- Guides the sliding cage of a tiller on one of two fixed 30 mm columns, 140 mm apart.
- Datum: top face of the cage's lower plate, which is 3.04 mm thick. The upper plate's underside is at 326 mm; it is 4.76 mm thick. Both have a 40.2 mm hole for this part.
- A bronze bush is pressed into each end: 35 mm outside, 22 mm long, with a flange 40 mm across.
- Motion: 300 mm of slow travel.
- Load: up to 98 N·m of drilling torque turns the cage against the two columns, which is 700 N on each tube. When the machine cuts a trench, the soil also pushes the cage's augers backward with 400 N, 695 mm below the datum and square to the line between the columns.
- Mud and rain.
- 40 a year.

The tube must hold two plates at a fixed distance and two bushes in line, so it is turned. The body is 42 mm across, and each end steps down to 40 mm to pass through its plate. The shoulders are 326 mm apart and set the plates' spacing without a jig. The ends stand 9 mm beyond the shoulders, which leaves room for a weld outside each plate.

Each end is bored to 35 mm, 23 mm deep, for its bush. Between them a 34 mm bore clears the column by 2 mm all round. The whole tube is 344 mm long, so the bushes' middles are 322 mm apart. Drilling puts 350 N on each bush. The push of trenching adds 400 × (697 + 322) / 322 / 2 = 633 N on each lower bush. One of them then carries up to 983 N, or about 1.5 MPa on 30 × 22 mm.

CAD program (CadQuery, mm):

```python
"""Guide tube, upright along Z. Z = 0 is its lower end, 9 mm below the top face of the cage's lower plate."""

import cadquery as cq

LOWER_Z = 326
BUSH_D = 35
BUSH_L = 22
TUBE_D = 40
TUBE_BAR = 42
TUBE_OUT = 9
TUBE_L = LOWER_Z + 2 * TUBE_OUT
TUBE_END = [(17, BUSH_L + 1), (BUSH_D / 2, BUSH_L + 1), (BUSH_D / 2, 0.5), (18, 0), (19.5, 0), (TUBE_D / 2, 0.5), (TUBE_D / 2, TUBE_OUT), (TUBE_BAR / 2, TUBE_OUT)]  # a bush seat, and a shoulder for the plate
GUIDE_TUBE = TUBE_END + [(r, TUBE_L - z) for r, z in TUBE_END[::-1]]

result = cq.Workplane("XZ").polyline(GUIDE_TUBE).close().revolve(360, (0, 0, 0), (0, 1, 0))
```
